About 5 W from a motor controller's transistors must reach the aluminium end plate of a robot joint's motor, past a brake that stands between them. Measure from the end plate's face and the joint's axis: the brake is 56 mm across and 14 mm high, an encoder ring 30 mm across turns above it, and the board's underside is at 22 mm. The transistors hang 1.1 mm below the board, and a 2 mm soft pad under them should be squeezed by 0.5 mm. Hexagon spacers, 5 mm across flats, stand at x = ±24, y = 24; the motor leads and their socket need a 14 mm wide way near x = 0, from y = 25 outward. The plate has M3 threads at x = ±12, y = 31.8 and is 76 mm across. One joint in each arm needs it: 500 a year.

Heat needs a short, thick metal path, so this is a solid block of 6061, milled in two set-ups. Its top is at 22 − 1.1 − 1.5 = 19.4 mm, which gives the pad its squeeze.

Below, a 58 mm round cut, 15 mm high, clears the brake by 1 mm. It leaves a roof 4.4 mm thick and two legs outside the brake. The legs have about 240 mm² together, so 5 W over 19.4 mm costs about 5 × 0.0194 / (167 × 0.00024) = 2.4 K. Heat that enters above the brake first runs up to about 9 mm sideways through the roof, whose section beside the slot is 2 × 13 × 4.4 = 114 mm². This costs up to 5 × 0.009 / (167 × 0.000114) = 2.4 K more, so 4.8 K in all.

The block is 41 mm wide, which passes between the spacers. It starts 16.5 mm from the axis, 1.5 mm clear of the encoder ring, and follows the end plate's 76 mm edge. A slot 15 mm wide, open to the outside from y = 22, lets the motor leads rise. Its 5 mm corner radii still suit a stout cutter, and leave 14.2 mm at y = 25. Radii of 5.5 mm would leave only 13.8 mm there, 0.2 mm less than leads and socket need.

One M3 × 20 screw goes down each leg. The counterbores are 5.4 mm deep, so the heads stay clear of the pad, and 6 mm of thread grips the plate.

The part in FreeCAD (millimetres):

```python
"""Heat bridge 20."""

import math

import FreeCAD as App
import Part
from FreeCAD import Vector

CLEAR = {3: 3.4}
HEAD = {3: 5.5}
FRONT_WALL = 12
BELL = 8
STUD = 6
ARM_WIDTH = 7
POST_ANGLE = 45
GAP_PAD, PAD_SQUEEZE, TRANSISTOR, BRIDGE_ROUND = 2, 0.5, 1.1, 5  # the transistors squeeze the pad by a quarter
PAD_GAP = TRANSISTOR + GAP_PAD - PAD_SQUEEZE  # from the bare board to the heat bridge

# Joint drive of size 20
body = 76  # outside of reducer, motor case and board
plate = 8
gear = 40
motor = 30
brake = 56
brake_height = 14
code_ring = 30

spacer = brake_height + 8
spacer_circle = body - 8
board_flat = body / 2 - 5
z_case = plate + gear
z_motor = z_case + FRONT_WALL + 1.5
z_bell = z_motor + motor + 3.5
z_brake = z_bell + BELL
z_brake_end = z_brake + brake_height
z_board = z_brake + spacer

BRIDGED = 15  # the width of the heat bridge's slot
height = spacer - PAD_GAP


def bridge_points():
    x, r = BRIDGED / 2 + 4.5, spacer_circle / 2
    return [(side * x, math.sqrt(r * r - x * x)) for side in (1, -1)]


def bridge_screw():
    return 3, brake_height + 6


def bridge_holes():
    counterbore = (HEAD[3] + 0.5, height + STUD - bridge_screw()[1])
    top = z_board - PAD_GAP
    holes = []
    for x, y in bridge_points():
        holes.append(Part.makeCylinder(CLEAR[3] / 2, height, Vector(x, y, z_brake)))
        holes.append(Part.makeCylinder(counterbore[0] / 2, counterbore[1], Vector(x, y, top - counterbore[1])))
    return holes


def bridge_blank():
    """It lies under the transistors, between two spacers; the motor leads rise through its slot."""
    width = round(2 * spacer_circle / 2 * math.cos(math.radians(POST_ANGLE))) - ARM_WIDTH
    disc = Part.makeCylinder(body / 2, height, Vector(0, 0, z_brake))
    blank = disc.common(Part.makeBox(width, body, height, Vector(-width / 2, code_ring / 2 + 1.5, z_brake)))

    motor_socket = board_flat - 8
    slot = Part.makeBox(BRIDGED, body, height, Vector(-BRIDGED / 2, motor_socket - 3, z_brake))
    upright = [e for e in slot.Edges if e.BoundBox.ZLength > height / 2]
    return blank.cut(slot.makeFillet(BRIDGE_ROUND, upright))


def make_heat_bridge():
    """It reaches over the brake, and leads the power stage's heat into end bell, motor case and housing.

    The end bell is the motor's end plate. z counts from the far end of the joint, so for size 20 the plate's face is at z = 103.
    """
    bridge = bridge_blank()
    bridge = bridge.cut(Part.makeCylinder((brake + 2) / 2, z_brake_end + 1 - z_brake, Vector(0, 0, z_brake)))
    for hole in bridge_holes():
        bridge = bridge.cut(hole)
    return bridge.removeSplitter()


result = make_heat_bridge()
Part.show(result)
```
